- Keeps fingers (IPXXB) off live 380 V bars in an open cabinet; an electrician must see the joints through it.
- Datum: on the mounting plate's face, midway between four pillars at x ±224, z ±78. The pillars are 80 high, with M5 threads.
- Bars, screws and wire lugs fill x ±236, z −74 to 60, and stand up to 61 off the plate.
- Above: a breaker, 92 wide about x −161, its underside at z 95. Three links leave it, up to 27 off the plate.
- Below: an arrester, 72 wide about x −176, top at z −130; and breakers, 282 wide about x 23, tops at z −134.5. Wires enter both, up to 30 off the plate.
- 50 °C; must not feed a fire.
- 300 a year.

A flat cover would leave the sides open to fingers, so the guard is a hood with four walls that end 1 off the plate. It is clear polycarbonate of a V0 grade, 2 thick: it insulates, lets the joints be seen and doesn't feed a fire. One blank is milled from sheet, as a laser would char polycarbonate, and its walls are bent hot over a form, with no mould to pay for.

It measures 496 × 223. That brings its walls to 1 from the breaker above, 1 from the arrester and 5.5 from the breakers below, all too narrow for a 12 mm finger. On the pillars its inside lies 19 above the highest screw.

Three notches let links and wires through, 33 up from the plate. Each is 6 narrower than the unit in front of it, so the unit's own body closes the notch. Four holes of 5.5 take the screws.

The model, in OpenSCAD:

```openscad
// Bar guard. Origin in the middle of its outer face, 82 off the plate and 17.5 below the brief's datum; y is up, z out of the plate.
// The places below are the cabinet's: x from its middle, z up from the ground.

$fn = 96;
eps = 0.01;

CORNER_GAP = 0.2;
PANEL_R = 2.5;  // inside radius of the bends
CLEAR_5 = 5.5;

function row(count, pitch, middle = 0) =
    [for (k = [0 : count - 1]) middle + (k - (count - 1) / 2) * pitch];

MAIN_X = -235;
MAIN_Z = 1810;
MAIN_H = 150;
MAIN_W = 92;
BUS_Z = row(3, -50, 1640);
BUS_END = 12;
INSULATOR_X = [-298, 150];
BUS_SPAN = [INSULATOR_X[0] - BUS_END, INSULATOR_X[1] + BUS_END];
POLE = 18;
BRANCH_X = row(5, 57, -51);  // drive 1, bypass 1, drive 2, bypass 2; control
FUSE_X = BRANCH_X[4];
PILLAR_Z = row(2, 156, BUS_Z[1]);
PILLAR_H = 80;
GUARD_T = 2;
GUARD_X = (BUS_SPAN[0] + BUS_SPAN[1]) / 2;
GUARD_L = 496;
GUARD_H = 223;
GUARD_GAP = 1;
GUARD_NOTCH = 33;
GUARD_LAP = 3;
GUARD_Z = MAIN_Z - (MAIN_H + GUARD_H) / 2 - GUARD_GAP;
PILLARS = [for (x = INSULATOR_X, z = PILLAR_Z) [x, z]];
ARRESTER_X = -250;

// Rectangle from bottom to top with its two upper corners rounded.
module arch(width, bottom, top, r) {
    hull() {
        for (x = [r - width / 2, width / 2 - r])
            translate([x, top - r]) circle(r);
        translate([-width / 2, bottom]) square([width, top - r - bottom]);
    }
}

module u_section(width, depth, t, radius) {
    difference() {
        arch(width, -depth, 0, radius + t);
        arch(width - 2 * t, -depth - 1, -t, radius);
    }
}

// Two opposite flanges with the web between them, running along z.
module channel(across, along, depth, t) {
    bend = PANEL_R + t;
    notch = bend + t / 2;
    reach = along / 2 - t - CORNER_GAP;
    linear_extrude(along - 2 * bend, center = true)
        u_section(across, depth, t, PANEL_R);
    for (u = row(2, across - t))
        translate([u - t / 2, -depth, -reach])
            cube([t, depth - notch, 2 * reach]);
}

// A panel with four flanges down from z = 0.
module tray(length, width, depth, t) {
    rotate([90, 0, 0]) channel(length, width, depth, t);
    rotate([90, 0, 90]) channel(width, length, depth, t);
}

branches = [(BRANCH_X[0] + FUSE_X) / 2, FUSE_X - BRANCH_X[0] + 3 * POLE];
deep = PILLAR_H + GUARD_T;

difference() {
    tray(GUARD_L, GUARD_H, deep - GUARD_GAP, GUARD_T);

    for (p = PILLARS)
        translate([p[0] - GUARD_X, p[1] - GUARD_Z, -GUARD_T - eps])
            cylinder(d = CLEAR_5, h = GUARD_T + 2 * eps);

    // notches pass the links and the wires; the unit that they lead to stands before each
    for (n = [[1, MAIN_X, MAIN_W],
              [-1, ARRESTER_X, 4 * POLE],
              [-1, branches[0], branches[1]]]) {
        width = n[2] - 2 * GUARD_LAP;
        translate([n[1] - GUARD_X - width / 2, n[0] * GUARD_H / 2 - GUARD_T - eps, -deep])
            cube([width, 2 * (GUARD_T + eps), GUARD_NOTCH]);
    }
}
```
